- Housing that brings the two lenses of a thermal and daylight camera out through the rear of a robot's head, and keeps rain out.
- Datum: the head's outer face, positive outward.
- The face has a 62 mm hole. The boss is bonded round it.
- The camera comes from inside. Its 56 mm base plate ends at -6. Two barrels, 23.6 mm across and 31 mm apart side by side, reach 25.5.
- Each barrel has an O-ring, 20 × 2.5, in a groove 20 mm across, centred at 19.5.
- Two camera pillars, 7 mm across, end at 23 with M3 threads, 22 mm above and below the middle.
- Sun, rain, IP54.
- 100 a year.

The two sealing bores, the hollow back and the spigot all draw along one axis, so a plain two-part mould could make them, but 100 a year hardly repay one. It is sintered from PA12 and painted against the sun.

A 72 mm drum stands 26 mm out, half a millimetre beyond the barrels, so the lens rims don't take the knocks. Its rim covers the 62 mm hole by 5 mm all round for the glue. A 61.5 mm spigot centres it there.

The front wall is 3 mm thick and rests on the camera's pillars. Two M3 screws through 3.4 mm holes pull the camera up to it. Left bare, these holes would let rain creep past the pillars' ends into the head, so each screw is set with a dab of silicone under its head.

Each barrel runs in a 24 mm bore. The gap over its groove is 2 mm, which squeezes the 2.5 mm ring by a fifth. Sleeves inside make the bores 12 mm long, so each ring sits well within. Their inner mouths are flared, because the rings enter from behind and a sharp edge would cut them.

Sintered at 24 mm, the bores would be no sure seal: their walls are grainy and can be 0.3 mm off size, while a barrel has only 0.4 mm of play. So they are drawn at 23.5 mm, with their mouths 25.6 mm wide, then reamed to 24 mm after sintering and kept free of paint. Even a bore that comes out 0.3 mm wide leaves the reamer 0.2 mm to cut.

CAD program (CadQuery, mm):

```python
"""Twin camera boss."""

import cadquery as cq

WALL = 3
GLUE = 0.1
CLEAR = {3: 3.4, 4: 4.5, 5: 5.5, 6: 6.6, 8: 9}  # clearance holes
BOSS_D = 72
BOSS_OUT = 26
BOSS_HOLE = 62
TWIN_PITCH = 31
TWIN_D = 24


def rounds(spots, d, z0, z1):
    """Round bosses from z0 to z1."""
    return cq.Workplane("XY", origin=(0, 0, z0)).pushPoints(spots).circle(d / 2).extrude(z1 - z0)


MIDDLE = [(0, 0)]
TWIN_SCREWS, TWIN_SEAT = [(0, -22), (0, 22)], -6
TWIN_LENSES = [(-TWIN_PITCH / 2, 0), (TWIN_PITCH / 2, 0)]
TWIN_SLEEVE = 12
TWIN_REAMING = 0.5  # the bores are reamed to TWIN_D after sintering, and kept free of paint

mouth = BOSS_OUT - TWIN_SLEEVE
boss = (
    rounds(MIDDLE, BOSS_D, GLUE, BOSS_OUT)
    .faces(">Z")
    .edges()
    .fillet(5)
    .union(rounds(MIDDLE, BOSS_HOLE - 0.5, TWIN_SEAT + 0.5, GLUE))
    .cut(rounds(MIDDLE, BOSS_HOLE - 5, TWIN_SEAT, BOSS_OUT - WALL))
    .union(rounds(TWIN_LENSES, TWIN_D + 5, mouth, BOSS_OUT - WALL))
)
# the lens bores open inwards
boss = (
    boss.copyWorkplane(cq.Workplane(cq.Plane((0, 0, mouth), (1, 0, 0), (0, 0, -1))))
    .pushPoints(TWIN_LENSES)
    .cskHole(TWIN_D - TWIN_REAMING, TWIN_D + 1.6, 40)
)
# silicone under the screws' heads seals them
boss = boss.cut(rounds(TWIN_SCREWS, CLEAR[3], BOSS_OUT - WALL, BOSS_OUT))

result = boss
```
